A toy robot's left forearm bends at the elbow and carries a hand and a shield; this is its back half. Datum: the elbow axis at the arm's middle; x outward, z up, halves meeting at y 0.
- Upper arm's knuckle: 25 mm across, x -12 to 12, turning 90 degrees in the forearm.
- Elbow axle: 5.6 mm square ends out to x +-16.4. They pass on 0.10 N m, the click that holds the pose.
- Hand: a 14 x 12 mm neck enters at z -74 and ends in a 20 x 18 mm flange at z -72 to -70.5. It must not turn.
- Shield: two 3.9 mm pegs in the plane y 0, ending at (x 17.8, z -23.6) and (13.0, -51.2). From there they run outward, falling 10 degrees.
- Front half: cored posts, 5.2 mm across, at x 0, z -28 and -60.
- Armour styling; 60,000 a year.

Hand, axle and shield all meet in the plane where the halves join, so each half can be moulded with half of every seat and needs no slide. ABS with 1.8 mm walls is enough for these loads.

- Two cheeks stand 24.6 mm apart, 0.3 mm clear of the knuckle at each side. Cored blocks in them hold the axle's square ends with 0.05 mm of play a side, so the 0.10 N m click isn't lost in slack. Left solid, the blocks would be 5.5 mm thick, three times the walls: they would sink on the outside and take several times as long to cool. So each is cored from the joint face through the floor of its seat, from x +-14.3 to +-16.5 and 5.7 mm high, down to the back wall. That leaves 1.3 to 2 mm of plastic round the core, and the seat keeps its upper and lower faces.
- A guard behind the elbow rises above the axis and covers the knuckle from the back.
- The wrist wall closes round the hand's neck with 0.1 mm of play. The neck's flat sides keep the hand from turning there, and the flange behind the wall keeps it from pulling out.
- The shield's pegs lie in half-round seats, 4.1 mm across, with room for cement. A short rib supports each near its inner end.
- Two tubes fit over the front half's posts and take thread-forming screws from behind, where they don't show.

CAD program (build123d, mm):

```python
"""Left forearm back."""

import math
from functools import cache
from build123d import *

X, Y, Z = Vector(1, 0, 0), Vector(0, 1, 0), Vector(0, 0, 1)
FRONT = -Y
BACK = Y
FAR = 400
WALL = 1.8
DRAFT, RIB_DRAFT, PIN_DRAFT = 1.0, 0.6, 0.55
SEAT = 0.1
CEMENT = 0.04
RELIEF = 0.7
SCREW = dict(d=2.6, length=8, head=4.9, pilot=2.08, post=5.2, clear=2.9, well=5.5, tube=8, floor=2)
SPIGOT, PEG = 1.2, 4  # a post enters the other half's tube so far; cemented pegs
FOREARM_LENGTH = 74


def both(half):
    """A whole outline from the half of it that lies on the plus side."""
    return [*half, *((-u, *rest) for u, *rest in reversed(half) if u)]


KNUCKLE_R, KNUCKLE_HALF, LUG_HALF, FOREARM_TOP = 12.5, 12, 18.5, -9.5
FOREARM = [(-80, -15.5, 15, -13.5, 14), (-55, -21, 20.5, -18.5, 18), (-28, -25.5, 24.5, -20.5, 20.5), (-4, -21.5, 25.5, -18, 20.5)]
CHEEK = dict(front=[(15, -30), (15, -14), (21.5, -3), (26, -3), (23.5, -30)], plan=[(10, -17.5), (21, -16.5), (27, -9), (27, 9), (21, 17), (10, 17)])
ELBOW_GUARD = dict(plan=[(-17, 2), (-17, 14), (-9, 19.5), (9, 19.5), (17, 14), (17, 2)], front=both([(18, -24), (18, -6), (10, 4)]))
FITTING, FITTING_TILT = (36.5, -33), 10  # (x, z) of the shield's middle, beside the forearm's outer face
WRIST_STUB = dict(neck=(7, 6), flange=(10, 9), levels=(-1, 2, 3.5))
ELBOW_SQUARE = 5.6
ELBOW_AXLE_HALF = 16.4
FOREARM_SCREWS = [(0, 0, -28), (0, 0, -60)]
FITTING_PEGS = (6, -22)
FITTING_PEG_END = 20


def tan(degrees):
    return math.tan(math.radians(degrees))


def inset(corners, by):
    """An outline moved inward; by is one distance, or one for each side."""
    points = [complex(*c[:2]) for c in corners]
    count = len(points)
    by = by if isinstance(by, list) else [by] * count
    turn = 1 if sum((points[k - 1].conjugate() * points[k]).imag for k in range(count)) > 0 else -1
    moved = []
    for k, (point, corner) in enumerate(zip(points, corners)):
        a, b = (d / abs(d) for d in (point - points[k - 1], points[(k + 1) % count] - point))
        bend = (a.conjugate() * b).imag
        shift = (b * by[k - 1] - a * by[k]) * turn / bend if abs(bend) > 1e-9 else a * 1j * turn * by[k]
        radius = max(corner[2] - by[k] * turn * math.copysign(1, bend), 0.3) if len(corner) > 2 and corner[2] else 0
        moved.append(((point + shift).real, (point + shift).imag, radius))
    return moved


def outline(corners, place):
    """A closed wire through corners (u, v, radius); place(u, v) gives the point in space."""
    points, edges, ends = [complex(*c[:2]) for c in corners], [], []
    at = lambda p: place(p.real, p.imag)
    for k, (point, corner) in enumerate(zip(points, corners)):
        a, b = (d / abs(d) for d in (points[k - 1] - point, points[(k + 1) % len(points)] - point))
        radius, half = corner[2] if len(corner) > 2 else 0, math.acos(max(-1, (a.conjugate() * b).real)) / 2
        reach = radius / math.tan(half)
        ends.append((point + a * reach, point + (a + b) / abs(a + b) * radius * (1 / math.sin(half) - 1) if radius else None, point + b * reach))
    for k, (start, middle, end) in enumerate(ends):
        edges.append(Edge.make_line(at(ends[k - 1][2]), at(start)))
        if middle is not None:
            edges.append(Edge.make_three_point_arc(at(start), at(middle), at(end)))
    return Wire(edges)


def across(axis, level):
    """Places an outline square to an axis: side outlines along X, front outlines along Y, plans along Z."""
    return lambda u, v: Vector(level, u, v) if axis.X else Vector(u, level, v) if axis.Y else Vector(u, v, level)


def prism(corners, axis, start, end, draft=0):
    """An outline extruded from start to end along an axis, narrowing toward end by the draft."""
    if not draft:
        return Solid.extrude(Face(outline(corners, across(axis, start))), across(axis, end - start)(0, 0))
    return Solid.make_loft([outline(inset(corners, by), across(axis, level)) for by, level in ((0, start), (tan(draft) * abs(end - start), end))], True)


def box(u0, u1, v0, v1, radius=0):
    return [(u0, v0, radius), (u1, v0, radius), (u1, v1, radius), (u0, v1, radius)]


def strip(points, width):
    """The outline of a line of that width through points."""
    ways = [complex(*b) - complex(*a) for a, b in zip(points, points[1:])]
    ways = [w / abs(w) for w in (ways[0], *ways, ways[-1])]
    shifts = [(a + b) * 1j / (1 + (a.conjugate() * b).real) * width / 2 for a, b in zip(ways, ways[1:])]
    rim = [complex(*p) + s for p, s in zip(points, shifts)] + [complex(*p) - s for p, s in zip(points, shifts)][::-1]
    return [(p.real, p.imag) for p in rim]


def block(grow=0, pull=Y, draft=DRAFT, parting=0, front=(), side=(), plan=(), x=(), y=(), z=(), cuts=()):
    """A faceted block inside its convex outlines and limits, less corners cut through three points.
    Faces along the pull lean in from the parting plane by the draft; grow moves every face outward."""
    planes = [(axis * way, limit * way) for axis, limits in ((X, x), (Y, y), (Z, z)) for way, limit in zip((-1, 1), limits)]
    for corners, axis in ((front, Y), (side, X), (plan, Z)):
        points = [across(axis, 0)(*c[:2]) for c in corners]
        for a, b in zip(points, points[1:] + points[:1]):
            normal = (b - a).cross(axis).normalized()
            normal *= 1 if sum(normal.dot(p - a) for p in points) < 0 else -1
            planes.append((normal, normal.dot(a)))
    for a, b, c in (map(Vector, cut) for cut in cuts):
        normal = (b - a).cross(c - a).normalized()
        normal *= math.copysign(1, normal.X * a.X)
        planes.append((normal, normal.dot(a)))
    walls = {}
    for normal, reach in planes:
        for lean in (tan(draft), -tan(draft)) if abs(normal.dot(pull)) < 1e-6 else (0,):
            key = tuple(round(c, 14) + 0 for c in normal + pull * lean)
            walls[key] = min(walls.get(key, math.inf), reach + grow + lean * parting)
    faces = []
    for normal, reach in walls.items():
        plane = Plane(Vector(normal) * (reach / Vector(normal).length ** 2), z_dir=normal)
        rim = [tuple(plane.from_local_coords((u * 3 * FAR, v * 3 * FAR))) for u, v in ((-1, -1), (1, -1), (1, 1), (-1, 1))]
        for other, limit in walls.items():
            if other != normal:
                over, kept = [sum(a * b for a, b in zip(p, other)) - limit for p in rim], []
                for k, point in enumerate(rim):
                    if over[k - 1] * over[k] < 0:
                        kept.append(tuple(a + (b - a) * over[k - 1] / (over[k - 1] - over[k]) for a, b in zip(rim[k - 1], point)))
                    kept += [point] * (over[k] <= 0)
                rim = [p for k, p in enumerate(kept) if math.dist(p, kept[k - 1]) > 1e-6]
        if len(rim) > 2:
            faces.append(Face(Wire.make_polygon(rim)))
    return Solid(Shell(faces))


def turned(profile, at=(0, 0, 0), axis=Z, grow=0):
    """A profile of (radius, height, corner radius) revolved about an axis."""
    corners = inset([(0, profile[0][1]), *profile, (0, profile[-1][1])], [-grow] * (len(profile) + 1) + [0])
    spoke = Plane((0, 0, 0), z_dir=axis).x_dir.rotate(Axis((0, 0, 0), axis), 37)
    return Solid.revolve(Face(outline(corners, lambda r, h: Vector(at) + spoke * max(r, 0) + axis * h)), 360, Axis(at, axis))


def rod(diameter, at, axis, start, end, draft=0):
    """A round pin from start to end along an axis through at, narrowing toward end by the draft."""
    return turned([(diameter / 2, start), (diameter / 2 - tan(draft) * abs(end - start), end)], at, axis)


def swell(rows, axis, fullness, grow=0):
    """A smooth loft through rows (level, u0, u1, v0, v1, v of the widest line); fullness 2 is an ellipse, 4 nearly square, a pair is (above, below)."""
    wires = []
    for level, u0, u1, v0, v1, *widest in rows:
        middle, points = widest[0] if widest else 0, []
        for k in range(16):
            c, s = math.cos((k + 2) * math.pi / 8), math.sin((k + 2) * math.pi / 8)
            power = fullness[s < 0] if isinstance(fullness, tuple) else fullness
            size = (abs(c) ** power + abs(s) ** power) ** (-1 / power)
            points.append(across(axis, level)((u0 + u1) / 2 + c * size * ((u1 - u0) / 2 + grow), middle + s * size * ((v1 - middle if s > 0 else middle - v0) + grow)))
        wires.append(Wire([Edge.make_spline(points, periodic=True, parameters=list(range(17)))]))
    return Solid.make_loft(wires)


def one(*shapes):
    """Shapes fused into one."""
    fused = shapes[0].fuse(*shapes[1:]) if shapes[1:] else shapes[0]
    return Compound(list(fused)) if isinstance(fused, list) else fused


def common(a, b):
    """What two shapes share."""
    shared = a.intersect(b)
    return one(*[s for part in (shared if isinstance(shared, list) else [shared]) for s in part.solids()])


def meeting(shape, at, way):
    """How far it is from a point to a shape's surface along a direction."""
    return min(d for point, _ in shape.find_intersection_points(Axis(at, way)) if (d := (point - Vector(at)).dot(way)) > 0)


def wells(spots, entry, size=SCREW, more=0):
    """The holes down which the screws are driven."""
    return [rod(size["well"] + 2 * more, spot, entry, size["floor"] - 3 * more, 60, -RIB_DRAFT) for spot in spots]


def hollow(skin, side, wall=WALL, trim=(), marks=(), ribs=(), ways=(), screws=(), entry=BACK, size=SCREW):
    """The half shell on one side of a skin's parting plane: raised trim and sunk marks outside, ribs and screw bosses inside, ways through it."""
    room = skin(-wall).cut(*ribs) if ribs else skin(-wall)
    with BuildPart() as shell:
        add(skin())
        for features, mode in ((trim, Mode.ADD), (marks, Mode.SUBTRACT), ([room], Mode.SUBTRACT)):
            if features:
                add([solid for feature in features for solid in feature.solids()], mode=mode)
        add(Solid.make_cylinder(2 * FAR, FAR, Plane((0, 0, 0), z_dir=-side)), mode=Mode.SUBTRACT)
        if ways:
            add([solid for way in ways for solid in way.solids()], mode=Mode.SUBTRACT)
        if screws and side == entry:  # tubes that take the heads, each with a socket for its post
            add([common(rod(size["tube"], spot, side, -SPIGOT, 70, -RIB_DRAFT), skin(-wall / 2)) for spot in screws])
            add([*wells(screws, entry, size), *(rod(d, spot, side, -3, end) for spot in screws for d, end in ((size["clear"], 3), (size["post"] + 2 * SEAT, 0)))], mode=Mode.SUBTRACT)
        elif screws:  # posts, cored down to the wall
            add([common(rod(size["post"], spot, side, 0, 70, -RIB_DRAFT), skin(-wall / 2)) for spot in screws])
            add([pilot(spot, side, min(meeting(skin(-wall), spot, side) - 0.5, 10.5 * size["pilot"]), size) for spot in screws], mode=Mode.SUBTRACT)
    return shell.part


def pilot(at, way, depth, size=SCREW):
    """The hole for a thread-forming screw, with its lead-in."""
    return turned([(size["pilot"] / 2 + 0.6, -0.3), (size["pilot"] / 2, 0.3), (size["pilot"] / 2 - tan(PIN_DRAFT) * depth, depth)], at, way)


def rib(corners, side, start=0):
    """A rib or post that stands on a half shell's wall and narrows toward start, where it has this outline."""
    way = sum(side)
    return prism(corners, side * way, way * start, way * 70, -RIB_DRAFT)


def relief(skin, outlines, side, height):
    """Panels that follow a skin: raised, or sunk if the height is negative."""
    way = sum(side)
    cutters = one(*(prism(corners, side * way, 0, way * 90) for corners in outlines))
    return common(cutters, skin(height)) if height > 0 else cutters - skin(height)


def rivets(skin, spots, side, diameter=2.6, height=0.45):
    """Moulded rivet heads where lines along the pull leave a skin."""
    heads, radius = [], (diameter ** 2 / 4 + height ** 2) / (2 * height)
    for spot in spots:
        point, normal = max(skin().find_intersection_points(Axis(spot, side)), key=lambda hit: hit[0].dot(side))
        heads.append(Solid.make_sphere(radius, Plane(point + normal * (height - radius), z_dir=normal), angle1=math.degrees(math.asin((radius - height - 0.3) / radius))))
    return heads


def stub(neck, flange, levels, at=0, axis=Z, grow=0):
    """A square neck and its flange, which two half shells trap; grown, it is their seat."""
    parts = []
    for (half, deep), span in ((neck, sorted((levels[0], (levels[1] + levels[2]) / 2))), (flange, sorted(levels[1:]))):
        limits = dict(x=(at - half, at + half), z=span) if axis.Z else dict(x=span, z=(at - half, at + half))
        parts.append(block(grow, y=(-deep, deep), **limits))
    return one(*parts)


def along_y(x, z):
    return (x, 0, z)


def barrel(radius, half, grow=0):
    """A knuckle about the elbow axis, its ends drafted."""
    return common(rod(2 * (radius + grow), (0, 0, 0), X, -half - 3, half + 3), block(grow, x=(-half, half), y=(-20, 20), z=(-20, 20)))


@cache
def forearm_skin(grow=0):
    body = common(swell(FOREARM, Z, 3, grow), block(grow, x=(-40, 40), y=(-40, 40), z=(-FOREARM_LENGTH, FOREARM_TOP)))
    return one(body, block(grow, **CHEEK), block(grow, **ELBOW_GUARD), barrel(KNUCKLE_R, LUG_HALF, grow), block(grow, x=(-LUG_HALF, LUG_HALF), y=(-7, 7), z=(-20, -2)))


FITTING_AT = Pos(FITTING[0], 0, FITTING[1]) * Rot(0, FITTING_TILT, 0)


def forearm_ways():
    gap, half = KNUCKLE_HALF + 0.3, ELBOW_SQUARE / 2 + 0.05
    return [rod(2 * KNUCKLE_R + 0.6, (0, 0, 0), X, -gap, gap), prism(box(-gap, gap, FOREARM_TOP - 0.01, 20), Y, -30, KNUCKLE_R - 0.08), prism(box(-half, half, -half, half), X, -ELBOW_AXLE_HALF - SEAT, ELBOW_AXLE_HALF + SEAT),
            stub(**WRIST_STUB, grow=SEAT).translate((0, 0, -FOREARM_LENGTH)), *(FITTING_AT * rod(PEG + 2 * CEMENT, (0, 0, z), -X, 5, FITTING_PEG_END + 0.3) for z in FITTING_PEGS)]


@cache
def forearm_half(side):
    ribs = [*(rib(box(s * 13, s * LUG_HALF, -4.4, 4.4), side) for s in (1, -1)), *(FITTING_AT * rib(box(-18.5, -17.2, z - 4.5, z + 4.5), side) for z in FITTING_PEGS)]
    if side == FRONT:
        trim = [relief(forearm_skin, [[(2, -12), (19, -11.5), (19, -38), (9, -36), (1, -46), (0, -56), (14, -59), (12.5, -65), (-8, -65), (-9, -50), (-3, -32)]], side, RELIEF),
                *rivets(lambda: forearm_skin(RELIEF), [along_y(4.2, -19)], side, 4, 0.6)]
        marks = [relief(forearm_skin, [strip([(-18, -13), (-13, -21), (-4.6, -29)], 0.9), strip([(-13, -67.5), (12.5, -67.5)], 0.9)], side, -0.4)]
    else:
        trim, marks = [], [relief(forearm_skin, [strip([(-17, -47), (17, -47)], 0.9), strip([(-13, -67.5), (12.5, -67.5)], 0.9)], side, -0.4)]
    half, way = ELBOW_SQUARE / 2 + 0.05, sum(side)
    cores = [common(prism(box(s * 14.3, s * (ELBOW_AXLE_HALF + SEAT), -half, half), side * way, way * half, way * 20, RIB_DRAFT), forearm_skin(-WALL)) for s in (1, -1)]  # from the floors of the axle's seats to the wall, so that the blocks don't sink
    return hollow(forearm_skin, side, trim=trim, marks=marks, ribs=ribs, ways=forearm_ways() + cores, screws=FOREARM_SCREWS)


result = forearm_half(BACK)
```
